- Right rear side panel of a service robot's chest, part of a back shell that pulls off rearward while the arms stay on.
- Datum: robot's axis at floor level; right is −x, rear is +y, in mm.
- Given outer surface: rings about y 15, as half width / rear y: 177/146 from z 720 to 1,030; 171/137 at 1,113; 165/128 at 1,131; 149/108 at 1,153. Corners follow a superellipse of exponent 3.3 to 3.8.
- Bonded along x −126 to the back panel (z 720 to 1,122) and to the top panel above it.
- Meets the front shell at y 0 with a visible seam under 1 mm.
- A fixed bar, 20 (y) × 30 (z), passes out through the side at y 0, z 1,085. A 60 mm round flange on its end has its inner face at x −180.
- Carries only itself. Ten a year; painted later.

A fixed bar through the side decides this panel. Because the shell parts at the bar's centreline, the panel needs only half a hole, open toward the front, and it slides off rearward without touching the arm.

The hole is 44 mm across. The bar's corners reach 18 mm from its centre, so 4 mm stays free all round. The 60 mm flange outside covers the edge of the hole, and there the skin runs about 3 to 8 mm inside the flange's face.

It is milled from ABS on both faces, since the shape is curved, the number is ten and the panel must bond and take paint. The wall is 4 mm. Bonded edges are plain butts with 0.15 mm for glue. The front edge stands back just under 0.4 mm from the parting plane, as this panel's half of a 0.75 mm seam.

The model, in CadQuery:

```python
"""Right rear flank."""

import math
import cadquery as cq

WALL = 4
GLUE = 0.15
BODY_Y = 15
CHEST_ROWS = [
    (177, -113, 146, 3.3, BODY_Y, 700), (177, -113, 146, 3.3, BODY_Y, 860), (177, -118, 146, 3.3, BODY_Y, 905), (177, -134, 146, 3.3, BODY_Y, 950),
    (177, -140, 146, 3.3, BODY_Y, 990), (177, -140, 146, 3.3, BODY_Y, 1030), (176, -132, 144, 3.5, BODY_Y, 1078), (171, -117, 137, 3.8, BODY_Y, 1113),
    (165, -102, 128, 3.8, BODY_Y, 1131), (149, -72, 108, 3.6, BODY_Y, 1153), (118, -41, 76, 3.2, BODY_Y, 1171), (72, -10, 44, 2.8, BODY_Y, 1179),
    (30, 3, 28, 2.4, BODY_Y, 1180)]
HEM_Z = 720
FLANK_X = 126
PART_Y = 0
PART_GAP = 0.6
SHOULDER_HOLE = 44
PLATE = 4.76
FLOOR_Z = 28
TIER = 142
POST_LENGTH = 739
FLOOR_TOP = FLOOR_Z + PLATE
MIDDLE_Z = FLOOR_TOP + TIER
MIDDLE_TOP = MIDDLE_Z + PLATE
UPPER_Z = MIDDLE_TOP + TIER
UPPER_TOP = UPPER_Z + PLATE
SHOULDER_DECK_Z = UPPER_TOP + POST_LENGTH
SHOULDER_DECK_TOP = SHOULDER_DECK_Z + PLATE
CROSSBAR = (20, 30)
SHOULDER_Z = SHOULDER_DECK_TOP + CROSSBAR[1] / 2
FAR = 2000


def blend(rows, step):
    """Rows at even steps, on curves that pass through the given ones and never overshoot them."""
    flat = [(*r, r[5]) for r in rows]
    runs = [(math.hypot(b[1] - a[1], b[5] - a[5]) * 2 + math.hypot(b[0] - a[0], b[6] - a[6])) / 3 for a, b in zip(flat, flat[1:])]
    rates = [[(v - u) / h for u, v in zip(a, b)] for a, b, h in zip(flat, flat[1:], runs)]
    mean = lambda p, q, h, k: math.copysign(min(abs(p * k + q * h) / (h + k), 3 * abs(p), 3 * abs(q)), p) if p * q > 0 else 0
    slopes = [rates[0], *([mean(p, q, h, k) for p, q in zip(a, b)] for a, b, h, k in zip(rates, rates[1:], runs, runs[1:])), rates[-1]]
    out, count = [], round(sum(runs) / step)
    for i in range(count + 1):
        s, k = i * sum(runs) / count, 0
        while k < len(runs) - 1 and s > runs[k]:
            s, k = s - runs[k], k + 1
        t, h = s / runs[k], runs[k]
        out.append([(1 + 2 * t) * (1 - t) ** 2 * a + t * (1 - t) ** 2 * h * p + t * t * (3 - 2 * t) * b + t * t * (t - 1) * h * q
                    for a, b, p, q in zip(flat[k], flat[k + 1], slopes[k], slopes[k + 1])])
    return out


def ring(row, count):
    """Points round one row, from the middle of the back."""
    half, front, back, fullness, widest, z_front, z_back = row
    points = []
    for k in range(count):
        s, c = math.sin(2 * math.pi * k / count), math.cos(2 * math.pi * k / count)
        r = (abs(s) ** fullness + abs(c) ** fullness) ** (-1 / fullness)
        y = widest + c * r * (back - widest if c > 0 else widest - front)
        points.append(cq.Vector(half * s * r, y, z_back + (z_front - z_back) * ((back - y) / (back - front)) ** 2))
    return points


def lofted(rows, depth, step, count):
    """The solid inside the rows, or the room that lies depth under its surface."""
    grid = [ring(row, count) for row in blend(rows, step)]
    last = len(grid) - 1
    inward = lambda i, k: (grid[i][(k + 1) % count] - grid[i][k - 1]).cross(grid[min(i + 1, last)][k] - grid[max(i - 1, 0)][k]).normalized()
    grid = [[p + inward(i, k) * depth for k, p in enumerate(points)] for i, points in enumerate(grid)]
    for i in (0, last):
        level = sum(p.z for p in grid[i]) / count
        grid[i] = [cq.Vector(p.x, p.y, level) for p in grid[i]]
    return cq.Solid.makeLoft([
        cq.Wire.assembleEdges([cq.Edge.makeSpline(points, periodic=True, parameters=list(range(count + 1)))])
        for points in grid])


def chest_skin(depth=0.0):
    return cq.Workplane(obj=lofted(CHEST_ROWS, depth, 12, 48))


def room(x=(-FAR, FAR), y=(-FAR, FAR), z=(-FAR, FAR), gap=0.0):
    """The box between those planes, less half the gap on every side."""
    return (
        cq.Workplane("XY")
        .box(*(b - a - gap for a, b in (x, y, z)), centered=False)
        .translate(tuple(a + gap / 2 for a, b in (x, y, z)))
    )


BACK_HALF = (PART_Y + PART_GAP / 2, FAR)


def flank(half):
    shoulder_hole = (
        cq.Workplane("YZ", origin=(0, PART_Y, SHOULDER_Z))
        .circle(SHOULDER_HOLE / 2)
        .extrude(FAR)
    )
    return (
        chest_skin()
        .intersect(room(x=(FLANK_X, FAR), y=half, z=(HEM_Z, FAR), gap=GLUE))
        .cut(chest_skin(WALL))
        .cut(shoulder_hole)
    )


result = flank(BACK_HALF).mirror("YZ")
```
